- Carries both wheels of a compressor under its lying tank.
- Datum: the tank's axis. The tank is steel, 310 mm in outside diameter.
- Axle line: 108.5 mm below the datum, square to the tank.
- Each wheel turns on its own M10 shouldered bolt. The bolt's washer seats on an upright face 163 mm from the mid-plane, and its locknut needs spanner room behind that face.
- The wheel's middle is 194.5 mm from the mid-plane, and the tyre's inner side 169.5 mm.
- The ground is 97.5 mm below the axle line.
- Load: 250 N a wheel at rest, 500 N over a kerb.
- Damp floors; painted together with the tank.
- Yearly need: 20,000.

The wheel's overhang governs this piece. At a kerb, 500 N acts 31.5 mm outside the upright face and twists it with 15.8 N·m.

One strap of S235, 50 x 3 mm, runs under the tank, up both sides and back in to the tank 20° below its axis. Each upright is therefore held above and below the axle, and about half the moment goes each way. Beside the 10.5 mm axle hole that gives 7,900 / (39.5 x 3² / 6) = 133 MPa. An upright held at one end only would carry all of it, 267 MPa, above the yield of 235 MPa.

The strap touches the tank at the bottom and at both ends, where it is welded. Its lowest face is 48 mm above the ground. The axle holes are 10.5 mm, and behind them 49 mm is free for the locknut and a spanner.

Four folds, all with a 3 mm inside radius, suit one progressive die.

CAD program (CadQuery, mm):

```python
"""Axle bracket. Z is up from the ground: the brief's datum, the tank's axis, lies at Z = TANK_Z, and the axle line at Z = TYRE_R."""

from math import cos, radians, sin, tan
import cadquery as cq

M10 = (10, 1.5)
CLEAR = {M10: 10.5}
TANK_R = 155
TANK_Z = 206
STRAP = 3
STRAP_W = 50
AXLE_X = 163
TYRE_R = 97.5
SLOPE = radians(20)


def radial(r, angle):
    return r * cos(radians(angle)), TANK_Z + r * sin(radians(angle))


def both_ways(points):
    return [*points, *[(-p[0], *p[1:]) for p in reversed(points)]]


def strap_face(offset):
    """One face of the strap in XZ, offset outwards from its middle line."""
    x, z = radial(TANK_R, -20)
    side = AXLE_X - STRAP / 2 + offset
    return both_ways([
        (x + offset * sin(SLOPE), z + offset * cos(SLOPE)),
        (side, TANK_Z + offset / cos(SLOPE) - side * tan(SLOPE)),
        (side, TANK_Z - TANK_R - STRAP / 2 - offset),
    ])


outer = strap_face(STRAP / 2)
inner = strap_face(-STRAP / 2)

bracket = (
    cq.Workplane("XZ")
    .polyline(outer + inner[::-1])
    .close()
    .extrude(STRAP_W / 2, both=True)
)

# inside bend radii are one thickness
bracket = (
    bracket.edges("|Y")
    .filter(lambda e: abs(abs(e.Center().x) - (AXLE_X - STRAP)) < 0.01)
    .fillet(STRAP)
)
bracket = bracket.edges("|Y and (>X or <X)").fillet(2 * STRAP)

axle_holes = (
    cq.Workplane("YZ")
    .center(0, TYRE_R)
    .circle(CLEAR[M10] / 2)
    .extrude(AXLE_X + 1, both=True)
)

result = bracket.cut(axle_holes)
```
